An air distributor inside a glove's wrist box is a straight ABS tube, left open at both ends by its moulding. This part closes one end for good.

- Tube end: 7.2 mm outside, 4 mm bore, cut square. Take this face as the datum.
- The nearest side outlet begins 3.2 mm inside the face and must stay open.
- Outside the face there is 6.5 mm of free length.
- Air at +100 and −60 kPa, with no leak that can be felt in use.
- No service; it is fitted before the box is closed.
- Yearly need: 20,000, two to a glove.

Pressure pushes on the bore with only 0.1 N/mm² × 12.6 mm² = 1.3 N, so the joint matters for sealing more than for strength. ABS bonds well to the ABS tube.

The shank is 3.8 mm across, leaving 0.1 mm a side for adhesive, and has a tapered lead-in. At 1.5 mm long it stops well short of the outlet at 3.2 mm. A head 6 mm across and 1 mm thick stops it at the face and adds a flat ring of bond, 6 mm outside and 4 mm inside, or 16 mm². It stays within the tube's 7.2 mm outline.

The bung is solid and drawn straight from a two-part mould that parts under the head.

CAD program (CadQuery, mm):

```python
"""Distributor bung."""

import cadquery as cq

PLAY = 0.1
GALLERY_BORE = 4
BUNG_D, BUNG_L, BUNG_HEAD = 6, 1.5, 1


def upright(profile):
    """A profile of (radius, z) revolved about z."""
    return cq.Workplane("XZ").polyline(profile).close().revolve(360, (0, 0), (0, 1))


r = GALLERY_BORE / 2 - PLAY
bung = upright(
    [
        (0, -BUNG_L),
        (r - 0.3, -BUNG_L),
        (r - 0.02, 0.4 - BUNG_L),
        (r, 0),
        (BUNG_D / 2, 0),
        (BUNG_D / 2 - 0.05, BUNG_HEAD),
        (0, BUNG_HEAD),
    ]
)

result = bung
```
